A carer switches the cat between off, mute and on with this piece, by thumb, through the control panel in its belly. We need 30,000 a year.

Take the panel's inner face as zero and the middle of its slot as centre. The panel is 2 mm thick there. The slot is 16 mm long and 11.5 wide with round ends. Inside, a slide switch faces the panel from 1.4 mm away. Its peg is 2 mm square, reaches 2.5 mm out from the switch toward the panel, and moves 2 mm either side of centre, with its own end stops. Those stops must end the travel, not the slot.

Lint must not find an open slot in any position. Inside, keep within 13 mm of centre along the travel, and 10 mm across it, at every position. The piece is held only between panel and switch.

The piece has to pass a thumb's push to a 2 mm peg and keep the slot covered. I make it as one ABS injection moulding: a thin plate inside the panel with a round knob through the slot.

The knob is 11 mm across, so it has 0.25 mm at each side. At the end of travel it is still 0.5 mm short of the slot's end, and the switch stops first. It stands 0.6 mm proud of the panel, with a bevelled edge.

The plate is 21 x 14 mm. Shifted 2 mm, it still overlaps the slot's far end by 0.5 mm. At 1.2 mm thick it leaves 0.2 mm under the switch, enough to slide but not to fall out.

A 2.2 mm square pocket takes the peg. It is 2.6 mm deep, which leaves 0.3 mm beyond the peg's tip and 1.2 mm of knob to close it. Plate and knob both taper or run straight from one parting plane, so no slides are needed.

CAD program (CadQuery, mm):

```python
"""Slider."""

import cadquery as cq

WALL = 2
KNOB_D = 11
KNOB_TRAVEL = 4
SWITCH_PEG = (2, 2.5)
SLIDER_T = 1.2
PLAY = 0.2

plan = (
    cq.Sketch()
    .rect(KNOB_D + 2 * KNOB_TRAVEL + 2, KNOB_D + 3)
    .vertices()
    .fillet(2)
)

slider = (
    cq.Workplane("XY")
    .placeSketch(plan)
    .extrude(SLIDER_T, taper=3)
)

knob = (
    cq.Workplane("XY")
    .circle(KNOB_D / 2)
    .extrude(-(WALL + 0.6))
    .faces("<Z")
    .edges()
    .chamfer(0.6)
)

socket = (
    cq.Workplane("XY", origin=(0, 0, SLIDER_T))
    .rect(SWITCH_PEG[0] + PLAY, SWITCH_PEG[0] + PLAY)
    .extrude(-(SLIDER_T + 1.4), taper=1)
)

result = slider.union(knob).cut(socket)
```
